Datum: middle of the panel front's lower edge; y to the rear, z up.
- Guards the wire terminations of a 1U patch panel. It must come off to the rear, over tied cables, with no loose fixings.
- Two tray walls to rest on: 431 over their outsides, y = 4 to 49, tops at z = 40.35.
- Front plate's flanges, 438 wide, both back to y = 14: the upper one's underside is at z = 42.15, the lower one's top at z = 1.5.
- Shelf: top at z = 12.5, 431 wide, back to y = 94.5, with M3 nuts at x = ±209.5, y = 87.5.
- Cables: three groups of eight centred on x = 0 and ±138, pitch 16.3, up to 8 across, lying on the shelf with tie heads on top.
- Cable clamps reach back to y = 69.
- It must be earthed through its seats. Dry indoor air; 30,000 a year.

With flanges above and below the front opening, the natural way on is a straight slide from behind. I fold the cover from 1.2 galvanised steel in a progressive die and powder coat it, masked where it touches the tray.

The top starts at y = 10, so it tucks 4 under the upper flange with 0.6 of height to spare. The sides are 433.1 apart inside, about 1 clear of each wall, and a notch at their front corners stops on the lower flange. Behind y = 52 they step up to z = 11, just below the shelf.

The rear wall stands behind the clamps. Its three openings, 131 wide and 13 high, cut right through the feet, so the cover passes over the cables instead of being threaded on them. What remains is four feet: two of 7 between the groups, and two of 11.5 outside, wide enough for the ferrules of captive M3 screws in holes of 4.8.

CAD program (OpenSCAD, mm):

```openscad
// Cover.

$fn = 96;

PANEL_H = 43.65;
PANEL_T = 1.5;
FLANGE_D = 14;
BEND_R = 1.2; // inside radius of all bends of the case
BANKS = 3;
BANK_PITCH = 138;
BANK_X = [for (i = [0 : BANKS - 1]) (i - (BANKS - 1) / 2) * BANK_PITCH];
SHEET_T = 1.2;
BEND_OUT = BEND_R + SHEET_T;
SHELF_Z = 12.5;
COVER_W = 435.5;
COVER_Y = 10;
COVER_BACK = 77;
STEP_Y = 52;
STEP_Z = 11;
PAINT = 0.1;
SHEET_GAP = 0.6; // the gap leaves room for two coats and the scatter of bends and welds
COVER_Z = PANEL_H - PANEL_T - SHEET_GAP;
STOP_NOTCH = [FLANGE_D + PAINT, PANEL_T + SHEET_GAP]; // the sides stop on the lower flange
REAR_W = 430;
FOOT_END = 93;
FOOT_CORNER = 2;
// the rear wall passes over cables of 8 with their ties' heads, and stands on a foot beside each bank
OPENING_W = 131;
OPENING_H = 13;
OPENING_R = 3;
COVER_SCREWS = [for (s = [-1, 1]) [s * 209.5, 87.5]]; // captive in the outer feet
FERRULE_SHANK = 4.8;
REAR_IN = COVER_BACK + BEND_R; // front and back faces of the rear wall
REAR_OUT = REAR_IN + SHEET_T;
eps = 0.01;

// Points of a quarter arc about c, from angle a to angle b.
function arc(c, r, a, b) =
    let (n = $fn / 4)
    [for (i = [0 : n]) let (t = a + (b - a) * i / n) c + r * [cos(t), sin(t)]];

// centres of the bends above and below the rear wall
TOP_BEND = [REAR_OUT - BEND_OUT, COVER_Z - BEND_OUT];
FOOT_BEND = [REAR_IN + BEND_OUT, SHELF_Z + BEND_OUT];
REAR_SECTION = concat(
    [[COVER_Y, COVER_Z]],
    arc(TOP_BEND, BEND_OUT, 90, 0),
    arc(FOOT_BEND, BEND_R, 180, 270),
    [[FOOT_END, SHELF_Z + SHEET_T], [FOOT_END, SHELF_Z]],
    arc(FOOT_BEND, BEND_OUT, 270, 180),
    arc(TOP_BEND, BEND_R, 0, 90),
    [[COVER_Y, COVER_Z - SHEET_T]]
);

inside_x = COVER_W / 2 - SHEET_T;
SIDE_BEND = [COVER_W / 2 - BEND_OUT, COVER_Z - BEND_OUT];
SIDE_SECTION = concat(
    [[COVER_W / 2, 0]],
    arc(SIDE_BEND, BEND_OUT, 0, 90),
    arc([-SIDE_BEND.x, SIDE_BEND.y], BEND_OUT, 90, 180),
    [[-COVER_W / 2, 0], [-inside_x, 0]],
    arc([-SIDE_BEND.x, SIDE_BEND.y], BEND_R, 180, 90),
    arc(SIDE_BEND, BEND_R, 90, 0),
    [[inside_x, 0]]
);

// Extrudes a section drawn in y and z along x, centred.
module along_x(width) {
    rotate([90, 0, 90])
        linear_extrude(width, center = true)
            children();
}

// Cutter that rounds a corner at the origin; the corner points towards dir.
module corner_cutter(r, dir) {
    difference() {
        square(2 * r, center = true);
        translate(-r * dir) circle(r);
    }
}

module openings() {
    for (x = BANK_X)
        translate([x, FOOT_END + eps, SHELF_Z])
            rotate([90, 0, 0])
                linear_extrude(FOOT_END - COVER_BACK + eps)
                    offset(r = OPENING_R)
                        square([OPENING_W - 2 * OPENING_R, 2 * (OPENING_H - OPENING_R)], center = true);
}

module foot_corners() {
    translate([0, 0, SHELF_Z - eps])
        linear_extrude(SHEET_T + 2 * eps)
            for (s = [-1, 1]) {
                translate([s * REAR_W / 2, FOOT_END])
                    corner_cutter(FOOT_CORNER, [s, 1]);
                for (x = BANK_X)
                    translate([x + s * OPENING_W / 2, FOOT_END])
                        corner_cutter(FOOT_CORNER, [-s, 1]);
            }
}

module screw_holes() {
    for (p = COVER_SCREWS)
        translate([p.x, p.y, SHELF_Z - eps])
            cylinder(d = FERRULE_SHANK, h = SHEET_T + 2 * eps);
}

// top, rear wall and feet
module cover() {
    difference() {
        along_x(REAR_W) polygon(REAR_SECTION);
        openings();
        foot_corners();
        screw_holes();
    }
}

// stepped sides
module sides() {
    difference() {
        translate([0, COVER_BACK, 0])
            rotate([90, 0, 0])
                linear_extrude(COVER_BACK - COVER_Y)
                    polygon(SIDE_SECTION);
        along_x(2 * COVER_W) {
            translate([STEP_Y, -eps])
                square([COVER_BACK - STEP_Y + eps, STEP_Z + eps]);
            translate([STEP_Y, 0])
                corner_cutter(SHEET_T, [1, -1]);
            translate([0, -eps])
                square([STOP_NOTCH[0], STOP_NOTCH[1] + eps]);
        }
    }
}

union() {
    cover();
    sides();
}
```
